This piece joins a pinion shaft to the turntable above it and carries the inner ring of the table's bearing. Datum: the underside of that ring, on the axis, Z up. Sizes in mm.
- Shaft: 25.04 diameter up to Z 7.5 and 24.9 from Z 8, with a 31 shoulder at Z -8.5 and a circlip above Z 11.5. Its key is 8 wide and 18 long, centred at Z 1.5, and reaches 15.5 from the axis, toward +X.
- Bearing: bore 80, width 8, with a 0.5 shim on top, which is bought thicker and peeled until the ring is nipped by 0.02 to 0.05. The inner ring is 87.9 across; the fixed outer ring starts at 88.
- Turntable: bore 42, seated at Z 8.5. It has six M6 screws on a 62 circle, from 30° in steps of 60°, and a hole for a 6 mm dowel at X -31.
- Housing: floor at Z -2.3, with a 41 pocket below it. Two round racks, 37.6 across, run through the pocket along X, with their axes at Y ±32 and Z -23.
- Torque 25 N m, reversing, with no play allowed. Some 9 kg hangs from the table.
- 400 a year.

Reversing torque would work a loose key, so the 25 mm bore is pressed onto the shaft and the key is the reserve. Alone it would carry 25 N m / 12.5 mm = 2000 N on 10 x 3 mm, or 67 MPa, which C45 bears.

Bore, bearing seat and spigot are turned in one holding, so the table runs true to the pinion. The flange is 85 mm across: it backs the inner ring by 2.5 mm and stays clear of the outer one. At 2 mm thick it runs 0.3 mm above the housing's floor. The 39 mm boss below it reaches the shaft's shoulder, 1 mm clear of the pocket's wall. The racks come nearer: the boss's lower edge passes them by √(12.5² + 14.5²) - 18.8 = 0.34 mm, so the boss must not grow.

The seat is 8.5 mm long, for bearing and shim together. The peeled shim stands 0.02 to 0.05 mm proud of it, so that the turntable nips the ring. A 3 mm spigot centres the turntable. A step below the dowel keeps it from sinking, and a 3 mm hole lets a punch drive it out.

CAD program (CadQuery, mm):

```python
"""Bearing hub. Pressed and keyed onto the pinion; its flange and the turntable grip the bearing's inner ring, whose underside is z = 0."""

import math
import cadquery as cq

LEAD_IN = 0.5
PINION_SHOULDER_Z = 37
PINION_SEAT_D = 25
KEY_W = 8
KEYWAY_TO = 15.8
BEARING_D = 80
BEARING_W = 8
BEARING_Z = 45.5
BEARING_SEAT_D = BEARING_D + 0.01
INNER_SHIM_T = 0.5
CLAMP_W = BEARING_W + INNER_SHIM_T
HUB_FLANGE_D, HUB_FLANGE_T, HUB_BOSS_D, HUB_SPIGOT_D, HUB_SPIGOT_T = 85, 2, 39, 42, 3
HUB_CIRCLE = 62
HUB_SCREWS = [(HUB_CIRCLE / 2 * math.cos(math.radians(a)), HUB_CIRCLE / 2 * math.sin(math.radians(a))) for a in range(30, 360, 60)]
HUB_DOWEL = (-HUB_CIRCLE / 2, 0)
DOWEL_SEAT = 8.5
PUNCH_D = 3
DOWEL_TIGHT_D = 5.98
SLIP = 0.04  # off the spigot's diameter


def half_section(points):
    """The section of a turned piece, from (diameter, z) corners."""
    return cq.Workplane("XZ").polyline([(d / 2, z) for d, z in points]).close()


def dowel_seats(body, points, through):
    """A step keeps the dowel from sinking, and a small hole lets a punch reach it."""
    return (
        body.pushPoints(points).cskHole(DOWEL_TIGHT_D, DOWEL_TIGHT_D + 2 * 0.3, 90, DOWEL_SEAT)
        .pushPoints(points).hole(PUNCH_D, through)
    )


foot, top, seat = PINION_SHOULDER_Z - BEARING_Z, CLAMP_W + HUB_SPIGOT_T, PINION_SEAT_D
spigot = HUB_SPIGOT_D - SLIP
hub = half_section([
    (seat + 2 * LEAD_IN, foot), (HUB_BOSS_D, foot), (HUB_BOSS_D, -HUB_FLANGE_T), (HUB_FLANGE_D, -HUB_FLANGE_T), (HUB_FLANGE_D, 0), (BEARING_SEAT_D, 0),
    (BEARING_SEAT_D, CLAMP_W - LEAD_IN), (BEARING_SEAT_D - 2 * LEAD_IN, CLAMP_W), (spigot, CLAMP_W), (spigot, top - LEAD_IN), (spigot - 2 * LEAD_IN, top),
    (seat, top), (seat, foot + LEAD_IN)]).revolve(360, (0, 0), (0, 1))

keyway = cq.Workplane("XY", origin=(0, 0, foot)).box(KEYWAY_TO, KEY_W, top - foot, centered=(False, True, False))
hub = hub.cut(keyway)

hub = (
    hub.copyWorkplane(cq.Workplane("XY", origin=(0, 0, CLAMP_W)))
    .pushPoints(HUB_SCREWS).hole(6, CLAMP_W + HUB_FLANGE_T)
)
hub = dowel_seats(hub, [HUB_DOWEL], CLAMP_W + HUB_FLANGE_T)

result = hub
```
